A prosthetic wrist clicks every 15 degrees. This ring sits at the top of its coupling and should carry a mark for each step that can be seen and felt at its lower outer edge.

- It is pressed on a hub of 28.05 mm.
- Above it is a flange 37.6 mm across; the ring must not stand out past it.
- Below it, 2.5 mm under the flange, lies the flat top of a toothed ring, 31.6 mm across its teeth and 29.8 mm at their roots.
- It passes a thrust of up to 500 N from the toothed ring to the flange.
- Skin, sweat and occasional splashes reach it.
- Quantity: 500 a year.

Twenty-four steps of 15 degrees make a full turn, so the ring gets 24 notches. I turn it from free-cutting brass, which resists sweat and leaves clean edges at the notches, and mill these from the underside.

The body is 2.5 mm thick and fills the space between toothed ring and flange. Outside 32.4 mm a lip hangs 0.6 mm lower, clear of the teeth by 0.4 mm all round. The notches are 2 mm wide and 0.6 mm deep, so they cut just through the lip and leave the face that bears the thrust at full height.

That face is lightly loaded. Even if only the band inside the tooth roots counts, 500 N on about 55 mm² is 9 MPa. The bore is 28 mm for the press fit, with 0.3 mm chamfers to start it on the hub.

CAD program (FreeCAD, mm):

```python
"""Castellated ring.

z runs up the wrist's axis: the flange's underside lies at z = 16.3, the toothed ring's top at z = 13.8.
"""

import FreeCAD as App
import Part
from FreeCAD import Vector

WRIST_FLANGE = 37.6
WRIST_HUB = 28
INDEX_RING = (13.2, 16.3)
TOOTHED_RING = (10.2, 13.8)
INDEX_TEETH = 24


def ring_section(bore_d, *outside):
    """The half section of a ring with a chamfered bore, from the (radius, z) of its outside, bottom to top."""
    r, low, high = bore_d / 2, outside[0][1], outside[-1][1]
    return [(r, low + 0.3), (r + 0.3, low), *outside, (r + 0.3, high), (r, high - 0.3)]


INDEX_NOTCH, INDEX_RIM = (2, 0.6), 16.2


def index_ring_outside():
    low, high = INDEX_RING
    return [(INDEX_RIM, TOOTHED_RING[1]), (INDEX_RIM, low), (WRIST_FLANGE / 2, low), (WRIST_FLANGE / 2, high)]


points = [Vector(r, 0, z) for r, z in ring_section(WRIST_HUB, *index_ring_outside())]
section = Part.Face(Part.makePolygon(points + points[:1]))
ring = section.revolve(Vector(0, 0, 0), Vector(0, 0, 1), 360)

notch = Part.makeBox(
    6, INDEX_NOTCH[0], INDEX_NOTCH[1],
    Vector(WRIST_FLANGE / 2 - 1 - 6 / 2, -INDEX_NOTCH[0] / 2, INDEX_RING[0]),
)
notches = [
    notch.rotated(Vector(0, 0, 0), Vector(0, 0, 1), i * 360 / INDEX_TEETH)
    for i in range(INDEX_TEETH)
]

result = ring.cut(notches).removeSplitter()
Part.show(result)
```
